The push-button pendant of a glass lifter is fixed to its handle, where it gets knocked against cars and door frames. This part cradles it. Distances are along the pendant from its knee.
- The pendant's straight half is 54 mm wide, 48 high and 145 long, with a flat underside and its long edges rounded 7 mm.
- Two M5 screws pass down through its floor at 80 and 104 into a post. The post's flat top is 25 mm wide and runs from 71 to 121.
- Buttons are on top at 50 and 92.
- The upper shell must lift straight off for service, without unscrewing the pendant from the post.
- A sideways knock of 200 N at the top edge must not bend it for good.
- 100 a year, indoors.

A knock comes from the side, so the cradle is a channel: a floor under the pendant and a wall on each side. Open at the top and both ends, it leaves the buttons free and lets the upper shell lift out.

I cut it from 2 mm S355, bend it twice and zinc-plate it. The walls stand 55 mm apart inside, which leaves 0.5 mm beside the pendant. They rise to 50 mm, 2 mm above its top, so the steel meets a door frame before the shell does.

The channel runs from 44 to 113 mm. With 200 N at the top edge, the bend sees 10 Nm on a section 69 wide and 2 thick, or 217 MPa. The floor carries the same moment on to the screws, where the two holes leave 58 mm of that width, and sees 259 MPa. Both are below the yield of 355.

The two 5.5 mm holes share the pendant's own screws. The walls are almost as high as the channel is wide, so the second bend needs a gooseneck punch. The top corners are rounded 4 mm.

CAD program (build123d, mm):

```python
"""Pendant holder."""

import math
from build123d import *

CLEAR = {3: 3.4, 4: 4.5, 5: 5.5, 6: 6.6, 8: 9, 10: 11, 12: 13.5}
SHEET_T = 2
PENDANT_SIDE = 27
HOLDER_U = (44, 113)
HOLDER_H = 50
POST_SCREWS = (80, 104)
Z = Vector(0, 0, 1)
DOWN = (Align.CENTER, Align.CENTER, Align.MAX)


def corner(before, at, after, r):
    """Start, middle and end of the arc that rounds a corner."""
    a, b = (before - at).normalized(), (after - at).normalized()
    half = math.acos(a.dot(b)) / 2
    return [at + a * (r / math.tan(half)), at + (a + b).normalized() * (r / math.sin(half) - r), at + b * (r / math.tan(half))] if r > 0 else [at]


def chained(runs):
    """Straights between the given points and arcs, as one wire."""
    edges = []
    for run, following in zip(runs, runs[1:]):
        edges += [Edge.make_three_point_arc(*run)] if len(run) == 3 else []
        edges += [Edge.make_line(run[-1], following[0])] if (run[-1] - following[0]).length > 1e-6 else []
    return Wire(edges)


def outline(corners, inset=0):
    """A sketch through corners (x, y, radius), anticlockwise, moved inward by inset."""
    points, moved, radii = [Vector(c[0], c[1]) for c in corners], [], []
    for k, (at, c) in enumerate(zip(points, corners)):
        a, b = (at - points[k - 1]).normalized(), (points[(k + 1) % len(points)] - at).normalized()
        moved.append(at + Z.cross(a + b) * (inset / (1 + a.dot(b))))
        radii.append(c[2] - inset * math.copysign(1, a.cross(b).Z) if len(c) > 2 else 0)
    runs = [corner(moved[k - 1], at, moved[(k + 1) % len(moved)], radii[k]) for k, at in enumerate(moved)]
    return Face(chained(runs + runs[:1]))


def both_sides(half):
    """Half of a section, followed by its mirror image."""
    return half + [(-c[0], *c[1:]) for c in reversed(half) if c[0]]


def prism(sketch, start, end, plane=Plane.XY, mode=Mode.ADD):
    extrude(plane.offset(start) * sketch, end - start, dir=plane.z_dir, mode=mode)


def drilled(place, d, depth):
    with Locations(place):
        Cylinder(d / 2, depth, align=DOWN, mode=Mode.SUBTRACT)


def folded(section, t):
    """The section of a sheet bent along its middle line, with an inside radius of one thickness."""
    points, sides = [Vector(p) for p in section], []
    ways = [(b - a).normalized() for a, b in zip(points, points[1:])]
    for side in (-1, 1):
        edge = []
        for at, a, b in zip(points, ways[:1] + ways, ways + ways[-1:]):
            p, turn = at + Z.cross(a + b) * (side * t / 2 / (1 + a.dot(b))), a.cross(b).Z * side
            edge.append((p.X, p.Y, 0 if abs(turn) < 1e-6 else t if turn > 0 else 2 * t))
        sides.append(edge)
    return outline(sides[0] + sides[1][::-1])


HOLDER_SECTION = both_sides([(-PENDANT_SIDE - 1.5, HOLDER_H), (-PENDANT_SIDE - 1.5, -SHEET_T / 2)])

with BuildPart() as holder:
    prism(folded(HOLDER_SECTION, SHEET_T), *HOLDER_U, Plane.YZ)
    fillet(holder.edges().filter_by(Axis.Y).group_by(Axis.Z)[-1], 4)
    for u in POST_SCREWS:
        drilled(Pos(u, 0, 0), CLEAR[5], SHEET_T)

result = holder.part
```
